- Upright between two doorways in the back of a solvent cabinet. One door hangs on it; the other doorway's door latches beside it.
- It stands on a sill and ends under a head rail 1,738 mm higher. The doorways leave 50 between them.
- Both doors close flush with its outer face. Behind that face come the door, 37 deep, its seal, squeezed to 3, and a stop bar of 10 fixed to the post.
- Hinge middles: 158, 683 and 1,208 above the sill, 13.5 in from the edge of the hinged door's opening. Each leaf is 50 high, with M5 screws 15 above and below its middle.
- The screws bite in a tapped bar, 15 × 5, which must be held inside the post behind the leaves.
- Allow 20 kg for the door, its centre 400 from the pins.
- Outer face visible. Indoors, solvent vapour. 60 a year.

The post's section follows from the doors. Door, squeezed seal and stop bar add up to 37 + 3 + 10 = 50 mm, and the doorways leave 50 of width, so a 50 × 50 × 2 square tube in 304 fills the place exactly.

Strength does not decide it. The door pulls on the top hinge with 196 × 400 / 1,050 = 75 N, which bends a tube of this size by only a few megapascals.

The tube is sawn square to 1,738 mm and drilled through its outer wall only. Six 5.5 mm holes let the M5 screws pass to the tapped bar inside. Midway between each pair is an 8 mm hole, through which the bar is plug-welded to the wall. The hinge leaves cover all nine holes.

At 13.5 mm from the edge, the hole line leaves 4 mm between the bar and the tube's side wall.

The outside is brushed because it stays in view, and the post is passivated after welding.

The model, in FreeCAD:

```python
"""Rear post."""

import FreeCAD as App
import Part
from FreeCAD import Vector

DEPTH, TOP = 1300, 2100
TUBE, TUBE_WALL, TUBE_CORNER = 50, 2, 3
SILL = 312  # bottom of the tall door openings
BAY_END = 1655
EAVES = TOP - TUBE
REAR = DEPTH - TUBE
GAP = 3
HINGE_SCREW = 15
PLUG_WELD = 8
TALL_HINGES = (470, 995, 1520)
SIDES = (-1, 1)


def rounded_bar(width, corner, length):
    """Square bar about its middle, with its long edges rounded."""
    bar = Part.makeBox(width, width, length, Vector(-width / 2, -width / 2, -length / 2))
    return bar.makeFillet(corner, [e for e in bar.Edges if e.BoundBox.ZLength > length / 2])


def drill(d, spot):
    """A hole through the rear wall only."""
    return Part.makeCylinder(d / 2, 5 * TUBE_WALL, spot - Vector(0, 5 * TUBE_WALL / 2, 0), Vector(0, 1, 0))


length = EAVES - SILL
middle = Vector(BAY_END + TUBE / 2, REAR + TUBE / 2, SILL + length / 2)

# Middles of the hinges' frame leaves, from the lowest.
seats = [Vector(BAY_END - GAP / 2 + HINGE_SCREW, DEPTH, z) - middle for z in TALL_HINGES]

# Square tube about its middle.
tube = rounded_bar(TUBE, TUBE_CORNER, length).cut(
    rounded_bar(TUBE - 2 * TUBE_WALL, TUBE_CORNER - TUBE_WALL, length))

holes = [drill(5.5, seat + Vector(0, 0, up * HINGE_SCREW)) for seat in seats for up in SIDES]
holes += [drill(PLUG_WELD, seat) for seat in seats]

result = tube.cut(Part.makeCompound(holes))
Part.show(result)
```
